- Seals the back plate of an outdoor padlock, and also keeps its battery bay apart from the latch room, which may get wet.
- It lies in a flat rebate of the zinc body. Datum: the rebate's lower edge, at mid-width.
- Rebate: 51.5 mm wide, 94.2 mm high, corners of about 2 mm.
- The plate has two raised islands that enter the rebate, both 48.6 mm wide: one from 1.45 to 18.3 mm above the datum, the other from 19.8 to 92.75 mm.
- Plate and body stop metal to metal, with 1.2 mm left between their sealing faces.
- The plate is fixed for good, so the seal has to last as long as the lock, at -30 to +60 °C.
- 50,000 a year.

Two rooms need two closed loops, and one piece with a shared bar between them can't be left half fitted. Silicone keeps its spring in the cold, and compression moulding gives the whole frame at once; cut from sheet, such a thin frame would waste nearly all of the material.

The cord is 1.5 mm thick, so the 1.2 mm gap squeezes it by 20%. It is 1.1 mm wide in a channel of about 1.45 mm. Rubber doesn't shrink in volume when pressed, and this leaves it room to spread. The bar gets the same width between the two islands.

The cord's edges are rounded by 0.4 mm, which narrows the contact and raises the sealing pressure. The outline, 51.2 x 93.9 mm, drops into the rebate with 0.15 mm a side. Zinc and rubber both creep, so some squeeze will be lost over the years.

The part in CadQuery (millimetres):

```python
"""Back gasket. Y runs up the lock: the datum, the rebate's lower edge, is at y = 8.15. Z = 0 is the middle of the thickness."""

import cadquery as cq

BODY_X = 26.9
FOOT = 7
HEAD = 103.5
RIM_T = 1.1
BULKHEAD = 26.2
DECK = BULKHEAD + 2
GASKET = 1.5

gap, cord = RIM_T + 0.2, 1.1
gasket = (
    cq.Workplane("XY", origin=(0, (FOOT + HEAD) / 2, 0))
    .box(2 * (BODY_X - gap), HEAD - FOOT - 2 * gap, GASKET)
    .edges("|Z")
    .fillet(1.8)
)
for z0, z1 in ((FOOT + gap + cord, (BULKHEAD + DECK - cord) / 2), ((BULKHEAD + DECK + cord) / 2, HEAD - gap - cord)):
    window = (
        cq.Workplane("XY", origin=(0, (z0 + z1) / 2, 0))
        .box(2 * (BODY_X - gap - cord), z1 - z0, GASKET)
        .edges("|Z")
        .fillet(0.7)
    )
    gasket = gasket.cut(window)

result = gasket.faces("|Z").edges().fillet(0.4)
```
